Rear half of the ball that covers a robot's left elbow drive. Datum: elbow centre, arm hanging; x outward, y backward, z up; mm.

- The forearm's cup, radius 42, turns about the datum, from 2 degrees behind hanging to 92 degrees forward, stop to stop.
- The front half meets this one at y = 0. One screw joins them at x -8, z -29, driven from behind.
- The upper arm's channel enters from above: x -22 to -4, y ±19, down to z -20. It has an M3 thread in its rear face, at x -16, z 2.
- Servo and bearing bracket, also from above: x -31 to 29, y ±10, down to z -17.
- The forearm's link, x 13.5 to 17.5, leaves through the ball. In this half's wall it sweeps from straight down to 55 degrees behind, at the rear stop.
- Public hall, touched by children. 100 a year.

The cup turns about the elbow's centre, so the cover must be a sphere about the same point. A radius of 41 mm leaves a steady 1 mm gap. The wall is 2.5 mm.

Everything from above enters through openings that begin 10 mm over the centre. They clear the servo and bracket by about 0.8 mm at the ends, and the channel by 0.6 mm at its sides. Below that level the same parts fit inside the 38.5 mm inner radius.

The link gets a slot 5.4 mm wide, 0.7 mm clear on each face, open to 55.5 degrees behind. That is only 0.5 degrees more than the sweep, or 0.3 mm at the inside of the wall, 34 mm from the axis. Sintering error or paint can use that up, so the slot's end is kept free of filler and paint, and filed back if the link touches it at the rear stop.

Two screw wells, 7 mm wide with 3 mm floors, sink the heads below the surface. One screw holds this half to the channel, and the other draws the front half against it.

Wells, slots and a hollow sphere make an awkward mould, so it is sintered in PA12, then filled, sanded and painted white.

The part in FreeCAD (millimetres):

```python
"""Left elbow back."""

import math
import FreeCAD as App
import Part
from FreeCAD import Vector

WALL = 2.5  # of the shells
CLEAR = {3: 3.4, 4: 4.5, 5: 5.5, 6: 6.6}  # clearance holes
ELBOW_AT = (17, 0, -216)
ELBOW_R = 41
HORN_Z = 17.5
IDLER_Z = 29
LINK_X = 13
LINK_W = 38
LINK_T = 4
BALL_SCREW = (1, -214)
BALL_TIE = (-8, -29)
FOREARM_X = LINK_X + HORN_Z - ELBOW_AT[0]
SLOT_ANGLES = (55.5, -70.5)
Y = Vector(0, 1, 0)


def polar(radius, *angles):
    return [(radius * math.cos(math.radians(a)), radius * math.sin(math.radians(a))) for a in angles]


def rounds(places, d, low, high):
    """Bosses or holes along the y of each place, from low to high."""
    return [Part.makeCylinder(d / 2, high - low, p + Y * low, Y) for p in places]


def block(x, y, z):
    return Part.makeBox(x[1] - x[0], y[1] - y[0], z[1] - z[0], Vector(x[0], y[0], z[0]))


def screw_wells(places, d, well, floor=3):
    return rounds(places, d, 0, floor) + rounds(places, well, floor, 100)


BALL_SEAT = Vector(BALL_SCREW[0] - ELBOW_AT[0], LINK_W / 2, BALL_SCREW[1] - ELBOW_AT[2])


def make_left_elbow_back():
    """Half of the ball, about the elbow."""
    tie, web = Vector(BALL_TIE[0], 0, BALL_TIE[1]), LINK_X - ELBOW_AT[0]
    half = Part.makeSphere(ELBOW_R, Vector(0, 0, 0), Y, 0, 90, 360)
    hollow = Part.makeSphere(ELBOW_R - WALL, Vector(0, 0, 0), Y, -90, 90, 360)
    for boss in rounds([tie, BALL_SEAT], 7 + 2 * WALL, 0, ELBOW_R):
        hollow = hollow.cut(boss)
    half = half.cut(hollow)
    half = half.cut(block((web - 27.5, web + IDLER_Z + 4.8), (-12.5, 12.5), (10, ELBOW_R)))  # the servo and its bracket
    half = half.cut(block((web - 20, web + 1), (-LINK_W / 2 - 0.6, LINK_W / 2 + 0.6), (10, ELBOW_R)))  # the upper arm link
    # the forearm link's sweep
    corners = [(0, 0), *polar(2 * ELBOW_R, SLOT_ANGLES[1] - 90, -90, SLOT_ANGLES[0] - 90)]
    points = [Vector(FOREARM_X - 0.7, y, z) for y, z in corners]
    slot = Part.Face(Part.makePolygon(points + points[:1]))
    half = half.cut(slot.extrude(Vector(LINK_T + 1.4, 0, 0)))
    for hole in screw_wells([tie, BALL_SEAT], CLEAR[3], well=7):
        half = half.cut(hole)
    return half.removeSplitter()


result = make_left_elbow_back()
Part.show(result)
```
